- Lid over a service opening in the turret of a robot arm; cables and deep screws are reached through it.
- It lies in a flat recess on a face sloping at 44°. Datum: recess centre line, x downhill.
- The recess runs from x −22.5 to 120.5. Its half width grows from 35.5 mm at the top to 52.5 at x 31 and then stays. Its floor is flat. It's 4 mm deep on the centre line from x 0 down, and 3.1 at the long sides, as the casting is drafted. Above x 0 the turret curves away at a 96 mm radius, which leaves 1.3 mm at the middle of the top end and 0.8 at its corners.
- The opening leaves a land at least 11 mm wide for sealing.
- M4 threads at (−16.5, ±19), (56, ±46.5) and (112, ±46.5).
- A foam gasket, 1 mm thick when clamped, lies under the lid.
- Dust, hose water and the odd knock; 300 a year.

A flat lid in a flat recess needs no forming, so it's laser cut from sheet, holes included, and needs no tool of its own. I choose 5052 because it resists water well where paint gets chipped round the screws.

With 1 mm of gasket in a 4 mm recess, 3 mm sheet finishes flush with the turret along the centre line below x 0. It stands 0.9 mm proud at the long sides, and 2.6 to 3.1 mm at the top edge, where the turret curves away. The recess floor stays flat under the whole land, so the gasket is clamped there too. The outline keeps 0.5 mm from the recess all round, enough for paint and easy lifting. Its corners are rounded to 8 mm, and the shoulders where it widens to 30 mm.

Six 4.5 mm clearance holes match the threads. The lower four lie 5.5 mm from the edge, which leaves 3.25 mm of metal outside each hole and puts the screws over the sealing land.

The model, in build123d:

```python
"""Turret hatch."""

import math
from typing import NamedTuple
from build123d import *

J2_X, J2_Z = -97, 356  # shoulder axis, from the middle of the foot
UPPER = 450
PIN_GRIP = 0.02
GASKET, SQUEEZED, SHIM_D = 1.5, 1, 8  # self-adhesive closed-cell foam gaskets, free and fitted; each screw clamps on a steel shim that is bonded to the cover
PITCH = {3: 0.5, 4: 0.7, 5: 0.8, 6: 1, 8: 1.25}
CLEAR = {3: 3.4, 4: 4.5, 5: 5.5, 6: 6.6, 8: 9}
STOP_R = {"J1": 106, "J2": 80.5, "J3": 52.5}
STOP_PINS = {"J1": (14, 55), "J2": (16, 60), "J3": (12, 50)}
J1_BLOCK, J1_TONGUE, J1_BLOCK_PITCH = (80, 14, 15), 14, 64  # a T that hangs through the turret's disc: length, height and thickness of its head; width of its tongue; its screws
J1_BLOCK_R = 105
J1_BLOCK_ANGLE = 65
J1_BLOCK_SEAT = 253
J1_BLOCK_PAD = 240
STOP_BLOCK, STOP_BLOCK_SPOT = (42, 66, 26, 15), (55, 18)  # the J3 pin's steel holder: from, to, half width, thickness; its screws
PAD_H = 7
BOX_X = 221
FLOOR_R = 107
FLOOR_PLATE_R = 118
FLOOR_T = 3
DECK = 209
DECK_T = 12
PANEL_Z, PANEL, PANEL_T, PANEL_OPENING = 113, (124, 160), 6, (96, 130)
J1_PLATE_T = 6
DISC_LOW = 227
BARREL_R = 96
WEB_SLOPE = 44
HATCH, HATCH_SHOULDER, HATCH_T, HATCH_LAND = (-22, 120, 35, 52), 31, 3, 11  # from and to along the slope, half width at its upper and lower end
ARM_DEPTH = 60
CHEEK_IN = 66
CHEEK_FLOOR = 76
CHEEK = (69, ARM_DEPTH, 222, 55, 80)  # a keyhole: head radius, half width, length, end radius, blend
CHEEK_POCKET = (56, 48, 210, 40, 60)
ELBOW_COVER_RIM = 5
PLATE_T = 4  # motor plates of J3 to J5
TUBE_R = 60.5
BACK_SLOPE = 38
BACK_TAIL = 14
DOME_H = 18
ROLL_BACK = (45, 7)
J4_PLATE_R = 29
FORE_FLOOR = 48
FORE_SIDE = (55, 46.5, 207, 5, 30)
FORE_POCKET = (41.5, 35, 192, 10, 30)
FORE_COVER_T = 9
CLIP_ARM = 7


def polar(r, angle):
    return r * math.cos(math.radians(angle)), r * math.sin(math.radians(angle))


def ring(pcd, count, start=0):
    return [polar(pcd / 2, start + 360 * k / count) for k in range(count)]


def both(*spots):
    return [(x, side * y) for x, y in spots for side in ((1, -1) if y else (1,))]


def top(z):
    return Plane((0, 0, z), (1, 0, 0), (0, 0, 1))


def under(z):
    return Plane((0, 0, z), (1, 0, 0), (0, 0, -1))


def side(y, x=0, z=0, along=(1, 0, 0), out=None):
    """A face across a pitch axis; it looks away from the middle of the arm unless out says otherwise."""
    return Plane((x, y, z), along, (0, out or math.copysign(1, y), 0))


def slope(x, z, distance, angle):
    """A face that falls toward the rear at that angle, at a distance from the axis through x, z; its own x points downhill."""
    nz, nx = polar(1, angle)
    return Plane((x + nx * distance, 0, z + nz * distance), (nz, 0, -nx), (nx, 0, nz))


class Holes(NamedTuple):
    """Like holes in one face. kind: drill, tap or ream; blind ones end in the drill's point; sink: a counterbore's diameter and depth; fine: a fine pitch; mouth: a countersink's diameter."""
    at: Plane
    spots: list
    d: float
    depth: float
    kind: str = "drill"
    blind: bool = False
    sink: tuple = None
    fine: float = 0
    mouth: float = 0

    @property
    def pitch(self):
        return self.fine or PITCH.get(self.d, 0)

    @property
    def drill(self):
        return {"drill": self.d, "tap": round(self.d - self.pitch + 0.01, 1), "ream": round(self.d - (0.2 if self.d < 13 else 0.5), 1)}[self.kind]

    @property
    def drilled(self):
        return self.depth + self.blind * {"drill": 0, "tap": 3 * self.pitch, "ream": 1}[self.kind]


def taps(at, spots, d, depth, blind=False):
    return Holes(at, spots, d, depth, "tap", blind)


def turned(points, at=Plane.XY):
    """The body of revolution of (radius, height) corners about the plane's normal; a third number rounds or, if negative, chamfers that corner."""
    with BuildPart() as body:
        with BuildSketch(Plane.XZ):
            add(outline(points))
        revolve(axis=Axis.Z)
    return at.location * body.part


def outline(points):
    with BuildSketch() as shape:
        make_face(Wire.make_polygon([p[:2] for p in points]).edges())
        for x, y, size in (p for p in points if len(p) > 2):
            corner = shape.vertices().sort_by_distance((x, y, 0))[0]
            fillet(corner, size) if size > 0 else chamfer(corner, -size)
    return shape.sketch


def keyhole(r, half, length, end_r, blend):
    """A round head on the origin that blends into a strip along +x."""
    with BuildSketch() as shape:
        add(outline([(0, -half), (length, -half, end_r), (length, half, end_r), (0, half)]))
        Circle(r)
        fillet([v for v in shape.vertices() if abs(abs(v.Y) - half) < 0.01 and 0 < v.X < r], blend)
    return shape.sketch


def inset(sizes, by):
    r, half, length, end_r, blend = sizes
    return r - by, half - by, length - by, max(end_r - by, 3), blend + by


def oblong(length, width, corner, x=0):
    with BuildSketch() as shape:
        with Locations((x, 0)):
            RectangleRounded(length, width, corner)
    return shape.sketch


def disc(r, x=0):
    with BuildSketch() as shape:
        with Locations((x, 0)):
            Circle(r)
    return shape.sketch


def cut(*bodies):
    add(list(bodies), mode=Mode.SUBTRACT)


def drill(*groups):
    for g in groups:
        mouth = [(g.mouth / 2, 0), (g.d / 2, (g.d - g.mouth) / 2)] if g.mouth else [(g.d / 2, 0)]
        points = [(0, 0)] + ([(g.sink[0] / 2, 0), (g.sink[0] / 2, -g.sink[1]), (g.d / 2, -g.sink[1])] if g.sink else mouth) + [(g.d / 2, -g.depth)]
        if g.blind and g.kind != "drill":
            points += [(g.drill / 2, -g.depth), (g.drill / 2, -g.drilled)]
        tool = turned(points + [(0, -g.drilled - 0.3 * g.drill * g.blind)])
        cut(*[g.at.location * Pos(x, y) * tool for x, y in g.spots])


class Servo(NamedTuple):
    """A flanged AC servo motor with brake and absolute encoder; its flange face lies on z = 0, the shaft points up, the plugs toward +x."""
    name: str
    frame: float
    corners: float
    length: float
    flange: float
    pilot: float
    pcd: float
    screw: int
    shaft: float
    shaft_l: float
    key: float
    grams: float

    @property
    def spots(self):
        return ring(self.pcd, 4, 45)

    def plug(self, encoder):
        """The middle of the encoder's plug, or of that for power and brake."""
        start, stop, hand = (BRAKE_END, 1, 1) if encoder else (STATOR_END, BRAKE_END, -1)
        return Vector(self.frame / 2 + PLUG_H / 2, hand * (self.frame / 10 + 0.5), -(start + stop) / 2 * self.length)


SERVO_750 = Servo("AC servo motor 750 W, 220 V, 2.39 N m, 3000 rpm (5000 at most), 80 frame, with 24 V brake 3.2 N m and 17 bit multi-turn absolute encoder", 80, 104, 122, 8, 70, 90, 6, 19, 35, 6, 2700)
SERVO_400 = Servo("AC servo motor 400 W, 220 V, 1.27 N m, 3000 rpm (5000 at most), 60 frame, with 24 V brake 1.5 N m and 17 bit multi-turn absolute encoder, on flying leads", 60, 79, 118, 6, 50, 70, 4, 14, 30, 5, 1550)
SERVO_100 = Servo("AC servo motor 100 W, 220 V, 0.32 N m, 3000 rpm (5000 at most), 40 frame, with 24 V brake 0.35 N m and 17 bit multi-turn absolute encoder", 40, 53, 95, 5, 30, 46, 3, 8, 25, 3, 560)
STATOR_END = 0.56
BRAKE_END = 0.8
PLUG_H = 7


class Stage(NamedTuple):
    """A toothed belt from the input pulley, on the origin, to the motor pulley on +x."""
    pitch: int
    teeth: int
    wheel: int
    pinion: int

    @property
    def form(self):
        """Belt width, back and land off the pitch line, height and radius of its teeth, pulley face, flange, hub length."""
        return {5: (15, 1.17, 0.57, 2.06, 1.49, 17, 1.5, 8), 3: (9, 0.8, 0.38, 1.17, 0.87, 10.3, 1.2, 7.5)}[self.pitch]

    @property
    def groove(self):
        """Depth, radius and tip radius of an HTD pulley's groove."""
        return {5: (2.1, 1.6, 0.5), 3: (1.25, 1, 0.3)}[self.pitch]

    def radius(self, teeth):
        return teeth * self.pitch / (2 * math.pi)

    @property
    def centres(self):
        r1, r2, c = self.radius(self.wheel), self.radius(self.pinion), self.teeth * self.pitch / 2
        for _ in range(30):
            a = math.asin((r1 - r2) / c)
            c = (self.teeth * self.pitch - r1 * (math.pi + 2 * a) - r2 * (math.pi - 2 * a)) / (2 * math.cos(a))
        return c

    @property
    def lean(self):
        return math.asin((self.radius(self.wheel) - self.radius(self.pinion)) / self.centres)

    @property
    def phases(self):
        """The turn of each pulley that lays a groove under a belt tooth."""
        start = math.pi / 2 - self.lean
        turns = start - self.pitch / 2 / self.radius(self.wheel), start - (self.pitch / 2 - self.centres * math.cos(self.lean)) / self.radius(self.pinion)
        return math.degrees(turns[0]) % (360 / self.wheel), math.degrees(turns[1]) % (360 / self.pinion)


J1_BELT, J3_BELT, J4_BELT, J5_BELT = Stage(5, 64, 40, 32), Stage(5, 102, 36, 30), Stage(3, 52, 40, 20), Stage(3, 118, 24, 24)
J1_POSTS = both((22, 76), (68, 52))
J1_POST_TAPS = taps(top(DECK), J1_POSTS, 6, DECK_T)
BASE_CLIP_TAP = taps(top(J1_PLATE_T), [(34, 76.5)], 4, J1_PLATE_T)
FLOOR_TAPS = taps(under(PAD_H), ring(FLOOR_R + FLOOR_PLATE_R, 6, 30), 4, 7, True)
BOX_FACE = Plane((BOX_X, 0, PANEL_Z), (0, 1, 0), (1, 0, 0))
BOX_TAPS = taps(BOX_FACE, both((55, 72), (55, 0), (-55, 72), (-55, 0)), 4, 8, True)
J1_BLOCK_FACE = Plane((*polar(J1_BLOCK_R, J1_BLOCK_ANGLE), J1_BLOCK_SEAT), polar(1, J1_BLOCK_ANGLE - 90), (0, 0, 1))
J1_BLOCK_TAPS = taps(J1_BLOCK_FACE, [(x * J1_BLOCK_PITCH / 2, 0) for x in (-1, 1)], 8, J1_BLOCK_SEAT - J1_BLOCK_PAD)
HATCH_FACE = slope(J2_X, J2_Z, BARREL_R - HATCH_T - SQUEEZED, WEB_SLOPE)
HATCH_SPOTS = both((HATCH[0] + 5.5, 19), (56, HATCH[3] - 5.5), (HATCH[1] - 8, HATCH[3] - 5.5))
HATCH_TAPS = taps(HATCH_FACE, HATCH_SPOTS, 4, 9.5, True)


def cheek(y):
    return side(y, 0, UPPER, (0, 0, -1))


ELBOW_COVER_SPOTS = both((-63, 0), (111, 54), (216, 0))
J3_PLATE_SPOTS = both((J3_BELT.centres - 38, 38), (J3_BELT.centres - 6, 40))
J3_PLATE_TAPS = taps(cheek(-CHEEK_FLOOR), J3_PLATE_SPOTS, 5, CHEEK_FLOOR - CHEEK_IN)
J3_PIN_HOLE = Holes(cheek(CHEEK_FLOOR), [(STOP_R["J3"], 0)], STOP_PINS["J3"][0] + PIN_GRIP, CHEEK_FLOOR - CHEEK_IN, "ream")
STOP_BLOCK_TAPS = taps(cheek(CHEEK_FLOOR), both(STOP_BLOCK_SPOT), 6, CHEEK_FLOOR - CHEEK_IN)
BACK_SPOTS = both((-87, 0), (-45, 44), (3, 48))
FORE_COVER_SPOTS = both((-47, 0), (101, 40.5), (200, 40.5))
J5_PLATE_SPOTS = both((J5_BELT.centres - 24, 27.5), (J5_BELT.centres + 37, 27.5))
J5_PLATE_TAPS = taps(side(-FORE_FLOOR), J5_PLATE_SPOTS, 4, 7)


def hatch_outline(by=0):
    """It narrows toward its upper end, clear of the J2 bearing."""
    start, stop, narrow, wide = HATCH[0] - by, HATCH[1] + by, HATCH[2] + by, HATCH[3] + by
    half = [(start, narrow, 8 + by), (HATCH_SHOULDER, wide, 30), (stop, wide, 8 + by)]
    return outline(half + [(x, -y, r) for x, y, r in half[::-1]])


def hatch_opening(by=0):
    start, stop, narrow, wide = HATCH[0] + HATCH_LAND + by, HATCH[1] - HATCH_LAND - by, HATCH[2] - HATCH_LAND - by, HATCH[3] - HATCH_LAND - by
    half = [(start, narrow, 5), (HATCH_SHOULDER + 9 + by, narrow, 5), (HATCH_SHOULDER + 9 + by, wide, 4), (stop, wide, 10)]
    return outline(half + [(x, -y, r) for x, y, r in half[::-1]])


def back_outline(by):
    """The land on the elbow's sloping back, less a margin."""
    a, b, tail = TUBE_R / math.sin(math.radians(BACK_SLOPE)) - by, TUBE_R - by, BACK_TAIL - by
    with BuildSketch() as shape:
        with BuildLine():
            Spline([(-a * math.sin(t), b * math.cos(t)) for t in (k * math.pi / 8 for k in range(9))], tangents=[(-1, 0), (1, 0)])
            if tail > 0:
                ThreePointArc((0, -b), (tail * 0.707, -b + tail * 0.293), (tail, tail - b))
                Line((tail, tail - b), (tail, b - tail))
                ThreePointArc((tail, b - tail), (tail * 0.707, b - tail * 0.293), (0, b))
            else:
                Line((0, -b), (0, b))
        make_face()
    return shape.sketch


def cover_holes(spots, floor, high):
    return Holes(top(high), spots, CLEAR[4], high, sink=(8, high - floor))


ELBOW_COVER_HOLES = cover_holes(ELBOW_COVER_SPOTS, 4, ELBOW_COVER_RIM + 1)
FORE_COVER_HOLES = cover_holes(FORE_COVER_SPOTS, 3, FORE_COVER_T)
BACK_COVER_HOLES = cover_holes(BACK_SPOTS, 3, DOME_H)


def clearance(g, at, depth, sink=None):
    return Holes(at, g.spots, CLEAR[g.d], depth, sink=sink)


J4_PLATE_TAPS = taps(under(0), both(polar(J4_PLATE_R, 105), polar(J4_PLATE_R, 150)), 4, ROLL_BACK[1])  # above the motor, in line with the elbow's back opening


class Flat(NamedTuple):
    """A piece cut from sheet, its underside on z = 0, and the holes that are drilled, reamed or tapped afterwards."""
    shape: Sketch
    thickness: float
    holes: tuple = ()


def pierced(shape, spots, d, *windows, slot=0):
    with BuildSketch() as flat:
        add(shape)
        for spot in spots:
            with Locations(spot):
                SlotOverall(d + slot, d, mode=Mode.SUBTRACT) if slot else Circle(d / 2, mode=Mode.SUBTRACT)
        for window in windows:
            add(window, mode=Mode.SUBTRACT)
    return flat.sketch


def gasket(shape, screws, window):
    return Flat(pierced(shape, screws.spots, SHIM_D, window), GASKET)


def motor_plate(shape, screws, stage, servo, thickness, *more):
    """The motor is screwed to it, and it slides in its slots, to tighten the belt."""
    motor = taps(top(thickness), [(stage.centres + x, y) for x, y in servo.spots], servo.screw, thickness)
    return Flat(pierced(shape, screws.spots, CLEAR[screws.d], disc(servo.pilot / 2 + 0.15, stage.centres), slot=2), thickness, [motor, *more])


def stop_block():
    start, stop, half, thickness = STOP_BLOCK
    pin = J3_PIN_HOLE._replace(at=top(thickness), d=STOP_PINS["J3"][0] - PIN_GRIP, depth=thickness)
    return Flat(oblong(stop - start, 2 * half, 4, (start + stop) / 2), thickness, [clearance(STOP_BLOCK_TAPS, top(thickness), thickness), pin])


def j1_stop_block():
    """The head lies on y = 0, and the tongue hangs from it."""
    (length, high, thickness), tip = J1_BLOCK, DISC_LOW - J1_BLOCK_SEAT
    half = [(J1_TONGUE / 2, tip), (J1_TONGUE / 2, 0, 3), (length / 2, 0), (length / 2, high, 1)]
    holes = Holes(Plane((0, high, thickness / 2), (1, 0, 0), (0, 1, 0)), [(x, 0) for x, _ in J1_BLOCK_TAPS.spots], CLEAR[J1_BLOCK_TAPS.d], high)
    return Flat(outline(half + [(-p[0], *p[1:]) for p in half[::-1]]), thickness, [holes])


def j4_plate_outline():
    """The belt is seen through its window, round the cable tube."""
    return pierced(keyhole(37, 20.3, 52.5, 5, 10), [], 0, outline([(12, -21, 8), (12, 21, 8), (-21, 21, 20), (-21, -21, 20)]))


PLUG_AT = 28
PLUG_CUTOUT = (35, 86)
PLUG_SPOTS = both((16, 51.5), (-16, 51.5))
BOARD_AT = (-20, 34)
BOARD_SPOTS = both((20, 21), (-20, 21))
CELL, CELL_AT = (18.5, 50), [(-20, -18.5), (-20, -41.5)]
CELL_SPOTS = [(x, y + way * (CELL[0] / 2 + CLIP_ARM)) for (x, y), way in zip(CELL_AT, (1, -1))]
PLUG_TAPS = taps(top(PANEL_T), [(PLUG_AT + x, y) for x, y in PLUG_SPOTS], 4, PANEL_T)
BOARD_TAPS = taps(top(PANEL_T), [(BOARD_AT[0] + x, BOARD_AT[1] + y) for x, y in BOARD_SPOTS], 3, PANEL_T)
CELL_TAPS = taps(top(PANEL_T), CELL_SPOTS, 4, PANEL_T)
EARTH_TAP = taps(top(PANEL_T), [(PLUG_AT, -50)], 4, PANEL_T)  # the connector's flange and gasket close it from outside
J1_PLATE_OUTLINE = [(12, 86, 8), (32, 86, 8), (107, 40, 6), (112, 0, 80), (107, -40, 6), (32, -86, 8), (12, -86, 8), (12, -40, 8), (28, -24, 8), (28, 24, 8), (12, 40, 8)]
FLATS = {
    "Floor plate": lambda: Flat(pierced(disc(FLOOR_PLATE_R), FLOOR_TAPS.spots, CLEAR[4]), FLOOR_T),
    "Floor gasket": lambda: gasket(disc(FLOOR_PLATE_R + 1.5), FLOOR_TAPS, disc(FLOOR_R - 1.5)),
    "Connector plate": lambda: Flat(pierced(oblong(*PANEL, 6), [], 0, oblong(*PLUG_CUTOUT, 2, PLUG_AT)), PANEL_T, [clearance(BOX_TAPS, top(PANEL_T), PANEL_T), PLUG_TAPS, BOARD_TAPS, CELL_TAPS, EARTH_TAP]),
    "Connector gasket": lambda: gasket(oblong(*PANEL, 6), BOX_TAPS, oblong(*PANEL_OPENING, 10)),
    "Turret hatch": lambda: Flat(pierced(hatch_outline(), HATCH_SPOTS, CLEAR[4]), HATCH_T),
    "Hatch gasket": lambda: gasket(hatch_outline(), HATCH_TAPS, hatch_opening(1.5)),
    "Elbow gasket": lambda: gasket(keyhole(*CHEEK), ELBOW_COVER_HOLES, keyhole(*inset(CHEEK_POCKET, 1))),
    "Forearm gasket": lambda: gasket(keyhole(*FORE_SIDE), FORE_COVER_HOLES, keyhole(*inset(FORE_POCKET, 1.5))),
    "Back gasket": lambda: gasket(back_outline(1), BACK_COVER_HOLES, back_outline(18)),
    "J1 motor plate": lambda: motor_plate(outline(J1_PLATE_OUTLINE), J1_POST_TAPS, J1_BELT, SERVO_750, J1_PLATE_T, BASE_CLIP_TAP),
    "J3 motor plate": lambda: motor_plate(outline([(126, -46, 5), (178, -46, 20), (204, -28, 6), (204, 28, 6), (178, 46, 20), (126, 46, 5)]), J3_PLATE_TAPS, J3_BELT, SERVO_400, PLATE_T),
    "J4 motor plate": lambda: motor_plate(j4_plate_outline(), J4_PLATE_TAPS, J4_BELT, SERVO_100, PLATE_T),
    "J5 motor plate": lambda: motor_plate(oblong(76, 67, 5, J5_BELT.centres + 6.5), J5_PLATE_TAPS, J5_BELT, SERVO_100, PLATE_T),
    "J1 stop block": j1_stop_block,
    "J3 stop block": stop_block,
}
name = "Turret hatch"
sizes = FLATS[name]()

with BuildPart() as piece:
    with BuildSketch():
        add(sizes.shape)
    extrude(amount=sizes.thickness)
    drill(*sizes.holes)

result = piece.part
```
